Under the open track of a chair actuator runs a greased screw. Close that underside, so that cloth and fingers stay off the screw and grease stays off the carpet.

With z up from the screw's axis: the track above is 35 mm wide and its lower edge lies at z = 2.5. The carriage's two webs pass through the gap at each side and reach down to z = −1.8. The gap left open may be 6.5 mm at most. A nut 18.4 mm across travels along the axis. Outside, the carriage's skirts stand 36 mm apart down to z = −3.6 and then spread at about 33° below level. Keep above z = −16.

The end fittings have closed pockets, 463 mm from floor to floor, at least 9 mm deep, and can follow your section. It carries no load. 10 to 40 °C, 100,000 a year.

A part with no load and one section is cheapest extruded, here in rigid PVC, and sawn to length.

It is a trough 35 mm wide, as wide as the track, with its top at z = −3. That leaves a 5.5 mm slot, inside the 6.5 limit, and 1.2 mm under the carriage's webs. The floor's inner face is at z = −11.5, which clears the nut by 2.3 mm and gives dropped grease somewhere to lie. The lower corners slope in, under the spreading skirts.

The wall is 1.8 mm throughout. Each top edge turns inward to make a lip 4 mm wide, which stiffens the long open side; 27 mm stays open between the lips for the nut.

Length is 461.5 mm, 1.5 less than the pockets allow. Warmed by 20 K, the strip grows about 0.6 mm, and the rest covers the saw cuts.

CAD program (CadQuery, mm):

```python
"""Cover strip."""

import cadquery as cq
from math import pi, tan

RAIL_X0, RAIL_X1 = -451.5, 11.5
RAIL_L = RAIL_X1 - RAIL_X0
RAIL_HALF = 17.5
STRIP_TOP, STRIP_KNEE, STRIP_BOTTOM, STRIP_FLAT, STRIP_R = -3, -7.5, -13.3, 11.5, 4
STRIP_WALL, STRIP_LIP = 1.8, 4
STRIP_L = RAIL_L - 1.5  # room for both saw cuts and for the PVC to grow when warm


def outline(*corners):
    """A polygon, extruded over the strip's length; a third number rounds its corner."""
    body = cq.Workplane("YZ").polyline([c[:2] for c in corners]).close().extrude(STRIP_L)
    for u, v, radius in (c for c in corners if len(c) == 3):
        body = body.edges(cq.selectors.NearestToPointSelector((STRIP_L / 2, u, v))).fillet(radius)
    return body


def both_sides(*corners):
    """An outline that is symmetric about the upright axis, from the corners of its right half."""
    return outline(*corners, *[(-c[0], *c[1:]) for c in reversed(corners)])


knee, side, lip = STRIP_WALL * tan(pi / 8), RAIL_HALF - STRIP_WALL, RAIL_HALF - STRIP_LIP

strip = both_sides(
    (STRIP_FLAT, STRIP_BOTTOM, STRIP_R),
    (RAIL_HALF, STRIP_KNEE, STRIP_R),
    (RAIL_HALF, STRIP_TOP, 0.6),
).cut(
    both_sides(
        (STRIP_FLAT - knee, STRIP_BOTTOM + STRIP_WALL, STRIP_R - STRIP_WALL),
        (side, STRIP_KNEE + knee, STRIP_R - STRIP_WALL),
        (side, STRIP_TOP - STRIP_WALL, 0.8),
        (lip, STRIP_TOP - STRIP_WALL, 0.6),
        (lip, 0),
    )
)

result = strip
```
